This part places everything that turns in a servo. Origin mid-body, z=0 at the case band's rim, whose recess is 33.2x13.2x0.8, corner radius 1.6 (mm). The top case stands on it at z=0.8, with a 1.42 hole at (−15.6, 2.9) and a slot, 1.72 along x and 1.42 wide, at (15.6, 2.9); 1.6 screws pass at (±15.2, ±5.2).

At x=−8: a 4x7x2 bearing from z=2.8, carrying 51 N; below, a potentiometer: 3 mm bush to z=0.8, 2 mm shaft through the bearing, screw ears (radius 6, 180° and −30°) at z=−5.6.

Gear pins of 1.2 start at x=1, z=−2.3 and x=8.2, z=3.7, true to 0.02. At x=1 a 12.64 wheel runs on z=1.

At x=8.2: motor 12 across, face z=0, nose 3.19x0.8, 1.2 locating hole at y=−3.6, pinion 2.5 across to z=2.25; over it a bell gear, 5.3 inside from z=2.05, running on z=6.05.

The board's top (z=−13) has a 1.4 hole at (−10.6, 4.6). 20,000 yearly.

All these places have to agree with each other, so one PA6-GF30 moulding carries them. Its plate is 0.8 mm above the rim, with a 0.8 mm spigot in the band.

The awkward spot is x = 8.2, where a pin has to stand above a turning pinion. A tower 4.85 mm across bridges it, open on the side where the pinion meets its wheel. It narrows to 2.8 mm and fits inside the bell with over 0.2 mm to spare.

The bearing sits on a hollow post, 3.99 mm at the seat, so the inner ring slides on and the potentiometer's shaft passes through. At 51 N the post's foot bends at about 16 MPa.

Pin seats are cored at 1.0 mm and reamed to 1.2, in one jig with the motor nose's seat; moulding alone would not hold 0.02.

Two 1.4 mm pegs place the top case. A 1.1 mm key lets the motor in one way only, and a long stay reaches down to the board.

CAD program (FreeCAD, mm):

```python
"""Gear deck."""

import math

import FreeCAD as App
import Part
from FreeCAD import Vector

LENGTH = 35
WIDTH = 15
WALL = 0.9  # of the mouldings
DRAFT = 0.6
MOUTH_L, MOUTH_W, MOUTH_R = LENGTH - 2 * WALL, WIDTH - 2 * WALL, 1.6  # register of top case and band
SPIGOT_PLAY = 0.15
DOWEL_X = 15.6
DOWEL_Y = 2.9
DOWEL_D = 1.4
DOWEL_H = 2
SCREW_PITCH_X, SCREW_PITCH_Y = 30.4, 10.4
SCREW_HOLE = 1.9
SCREW_PILOT = 1.35
SCREW_BOSS = 3.4
POT_SCREW_L = 6
MESH_1_MODULE, MESH_1_PINION, MESH_1_WHEEL = 0.2, 10, 62
MESH_4_MODULE, MESH_4_PINION, MESH_4_WHEEL = 0.5, 12, 24
OUTPUT_X = -8
MIDDLE_X = OUTPUT_X + MESH_4_MODULE * (MESH_4_PINION + MESH_4_WHEEL) / 2
MOTOR_X = MIDDLE_X + MESH_1_MODULE * (MESH_1_PINION + MESH_1_WHEEL) / 2
DECK_T = 0.8
GEAR_1_Z = 1
OUTPUT_Z = 2.8
PIN_D = 1.2
BORE_LEAD = 0.3
CORED, DRILL_POINT = 1, 0.3
MIDDLE_PIN_Z = -2.3
FAR_PIN_Z = 3.7
LOWER_BORE, LOWER_WIDTH = 4, 2
RING_PLAY = 0.01
TOWER_D, TOWER_Z, WINDOW_Z, WINDOW_BACK = 4.85, 3.5, 2.5, 0.75
PIN_BOSS_D, FAR_BOSS_D, FAR_BOSS_Z, POST_D = 3.2, 2.8, 6.05, 4.8
NOSE_CORED, NOSE_SEAT_H = 3.1, 1
KEY_D, KEY_H = 1.1, 0.6
STAY_X, STAY_Y, STAY_D, STAY_TIP, STAY_TIP_L = -10.6, 4.6, 1.9, 1.25, 0.9
REGISTER_DEPTH = 0.8
CRADLE_D = 12.4
MOTOR_D = 12
MOTOR_L = 13
NOSE_D = 3.2
KEY_Y = -3.6
POT_Z = -6.4
POT_EAR_T = 0.8
POT_EAR_R = 6
POT_EAR_ANGLES = (180, -30)
POT_BUSH_TOP = 0.8
POT_BUSH_HOLE = 3.12
POT_SHAFT = 2
PIN_SEATS = [(MIDDLE_X, MIDDLE_PIN_Z, GEAR_1_Z), (MOTOR_X, FAR_PIN_Z, FAR_BOSS_Z)]
DOWELS = [(i * DOWEL_X, DOWEL_Y) for i in (-1, 1)]
POT_EARS = [(POT_EAR_R * math.cos(math.radians(a)), POT_EAR_R * math.sin(math.radians(a))) for a in POT_EAR_ANGLES]


def lean(height, angle=DRAFT):
    return height * math.tan(math.radians(angle))


def turned(points):
    """A solid of revolution about the z axis, from (radius, z) points."""
    corners = [Vector(r, 0, z) for r, z in points]
    face = Part.Face(Part.makePolygon(corners + corners[:1]))
    return face.revolve(Vector(0, 0, 0), Vector(0, 0, 1), 360)


def rounded_block(length, width, height, r, centre):
    """A block with rounded upright edges, that stands on centre."""
    block = Part.makeBox(length, width, height, centre - Vector(length / 2, width / 2, 0))
    return block.makeFillet(r, [e for e in block.Edges if e.BoundBox.ZLength > height / 2])


def peg(d, height):
    """A locating peg that stands on z = 0, with a lead-in at its tip."""
    r = d / 2
    return turned([(0, 0), (r, 0), (r, height - 0.3), (r - 0.15, height), (0, height)])


def hanging_peg(d, height):
    return peg(d, height).rotated(Vector(0, 0, 0), Vector(1, 0, 0), 180)


def corner_squares(reach, r, z, height):
    """Four squares that reach in past the case screws by reach, and out beyond the case."""
    x, y = SCREW_PITCH_X / 2 + 5 - reach, SCREW_PITCH_Y / 2 + 5 - reach
    return [rounded_block(10, 10, height, r, Vector(i * x, j * y, z)) for i in (-1, 1) for j in (-1, 1)]


def flatted_circle(z, inset):
    """Outline of the middle pin's boss at height z, drawn in by inset."""
    r, motor_r = PIN_BOSS_D / 2 - inset, MOTOR_D / 2 + 0.1 + inset
    pitch = MOTOR_X - MIDDLE_X
    x = (pitch**2 + r**2 - motor_r**2) / (2 * pitch)
    y = math.sqrt(r**2 - x**2)
    a, b = Vector(MIDDLE_X + x, y, z), Vector(MIDDLE_X + x, -y, z)
    return Part.Wire([
        Part.Arc(a, Vector(MIDDLE_X - r, 0, z), b).toShape(),
        Part.Arc(b, Vector(MOTOR_X - motor_r, 0, z), a).toShape(),
    ])


def pinion_room():
    """The seat of the motor's nose as cored, and the pinion's room under the far pin."""
    r = NOSE_CORED / 2
    room = turned([(0, 0), (r + 0.15, 0), (r, 0.15), (r, DECK_T), (r - lean(WINDOW_Z - DECK_T, 2.5), WINDOW_Z), (0, WINDOW_Z)])
    return room.translated(Vector(MOTOR_X, 0, 0))


def deck_moulding():
    """The deck as it leaves the mould, with its seats cored small."""
    deck = rounded_block(MOUTH_L - SPIGOT_PLAY, MOUTH_W - SPIGOT_PLAY, REGISTER_DEPTH + DECK_T, MOUTH_R,
                         Vector(0, 0, -REGISTER_DEPTH))
    deck = deck.makeChamfer(0.15, [e for e in deck.Edges if e.BoundBox.ZLength < 0.01])

    # cored round the motor; solid under the bearing post
    core_w = MOUTH_W - 2 * WALL
    core = Part.makeBox(MOUTH_L / 2 - WALL - MOTOR_X, core_w, REGISTER_DEPTH, Vector(MOTOR_X, -core_w / 2, -REGISTER_DEPTH))
    core = core.cut(corner_squares(SCREW_BOSS / 2 + 0.1, SCREW_BOSS / 2, -REGISTER_DEPTH - 1, REGISTER_DEPTH + 2))
    core = core.fuse([
        Part.makeCylinder(CRADLE_D / 2, REGISTER_DEPTH, Vector(MOTOR_X, 0, -REGISTER_DEPTH)),
        Part.makeBox(MOTOR_D / 2, WIDTH, REGISTER_DEPTH, Vector(MOTOR_X - MOTOR_D / 4, -WIDTH / 2, -REGISTER_DEPTH)),
    ]).removeSplitter()
    deck = deck.cut(core)
    deck = deck.cut(corner_squares(SCREW_HOLE / 2, SCREW_HOLE / 2, -DECK_T - 1, 2 * DECK_T + 2)).removeSplitter()

    # the middle pin's boss, flatted for the motor
    drop = DECK_T + DRILL_POINT - MIDDLE_PIN_Z
    boss = Part.makeLoft([flatted_circle(0, 0), flatted_circle(-drop, lean(drop))], True, True)
    deck = deck.fuse(boss)
    deck = deck.fuse(Part.makeCylinder(PIN_BOSS_D / 2, GEAR_1_Z, Vector(MIDDLE_X, 0, 0))).removeSplitter()

    # tower for the far pin, open toward the first wheel
    rise = TOWER_Z - DECK_T
    tower = Part.makeCone(TOWER_D / 2, TOWER_D / 2 - lean(rise), rise, Vector(MOTOR_X, 0, DECK_T))
    back = MOTOR_X - WINDOW_BACK
    side = Part.Face(Part.makePolygon([
        Vector(back, -TOWER_D, DECK_T),
        Vector(MOTOR_X + TOWER_D, -TOWER_D, DECK_T),
        Vector(MOTOR_X + TOWER_D, -TOWER_D, TOWER_Z),
        Vector(back + lean(rise), -TOWER_D, TOWER_Z),
        Vector(back, -TOWER_D, DECK_T),
    ]))
    tower = tower.common(side.extrude(Vector(0, 2 * TOWER_D, 0)))
    deck = deck.fuse(tower)
    deck = deck.fuse(Part.makeCone(FAR_BOSS_D / 2 + lean(FAR_BOSS_Z - WINDOW_Z), FAR_BOSS_D / 2, FAR_BOSS_Z - WINDOW_Z,
                                   Vector(MOTOR_X, 0, WINDOW_Z))).removeSplitter()
    deck = deck.cut(pinion_room())

    # this key lets the motor in one way only
    deck = deck.fuse(hanging_peg(KEY_D, KEY_H).translated(Vector(MOTOR_X, KEY_Y, 0)))
    deck = deck.fuse([peg(DOWEL_D, DOWEL_H).translated(Vector(x, y, DECK_T)) for x, y in DOWELS])

    # this stay sets and bears the board's cable end
    stay = MOTOR_L - REGISTER_DEPTH
    foot = Vector(STAY_X, STAY_Y, -MOTOR_L)
    deck = deck.fuse(Part.makeCone(STAY_D / 2, STAY_D / 2 + lean(stay), stay, foot))
    deck = deck.fuse(hanging_peg(STAY_TIP, STAY_TIP_L).translated(foot)).removeSplitter()

    for x, floor, mouth in PIN_SEATS:
        sink = PIN_D / 2 + 0.15
        deck = deck.cut(Part.makeCylinder(CORED / 2, mouth - floor, Vector(x, 0, floor)))
        deck = deck.cut(Part.makeCone(0, sink, sink, Vector(x, 0, mouth - sink)))

    # post for the lower bearing
    top, r = OUTPUT_Z + LOWER_WIDTH - 0.1, (LOWER_BORE - RING_PLAY) / 2
    post = turned([(0, DECK_T), (POST_D / 2 + lean(OUTPUT_Z), DECK_T), (POST_D / 2, OUTPUT_Z), (r, OUTPUT_Z), (r, top - 0.3),
                   (r - 0.15, top), (0, top)])
    deck = deck.fuse(post.translated(Vector(OUTPUT_X, 0, 0))).removeSplitter()
    base = Vector(OUTPUT_X, 0, -REGISTER_DEPTH)
    deck = deck.cut(Part.makeCylinder(POT_BUSH_HOLE / 2, REGISTER_DEPTH + POT_BUSH_TOP + 0.4, base))
    deck = deck.cut(Part.makeCone(POT_SHAFT / 2 + 0.22, POT_SHAFT / 2 + 0.15, REGISTER_DEPTH + top, base))

    boss = -REGISTER_DEPTH - POT_Z - POT_EAR_T
    for x, y in POT_EARS:
        ear = Vector(OUTPUT_X + x, y, POT_Z + POT_EAR_T)
        deck = deck.fuse(Part.makeCone(PIN_BOSS_D / 2, PIN_BOSS_D / 2 + lean(boss), boss, ear)).removeSplitter()
        deck = deck.cut(Part.makeCylinder(SCREW_PILOT / 2, POT_SCREW_L - POT_EAR_T + 0.6, ear))
        deck = deck.cut(Part.makeCone(SCREW_PILOT / 2 + 0.2, SCREW_PILOT / 2, BORE_LEAD, ear))
    return deck.removeSplitter()


def make_gear_deck():
    deck = deck_moulding()
    for x, floor, mouth in PIN_SEATS:  # push fits: the pins are shut in by the top case, and pull out for a change of gears
        deck = deck.cut(Part.makeCylinder(PIN_D / 2, mouth - floor, Vector(x, 0, floor)))
        deck = deck.cut(Part.makeCone(0, CORED / 2, DRILL_POINT, Vector(x, 0, floor - DRILL_POINT)))
    # the seat of the motor's nose is reamed with them
    deck = deck.cut(Part.makeCylinder(NOSE_D / 2, NOSE_SEAT_H, Vector(MOTOR_X, 0, 0)))
    return deck.removeSplitter()


result = make_gear_deck()
Part.show(result)
```
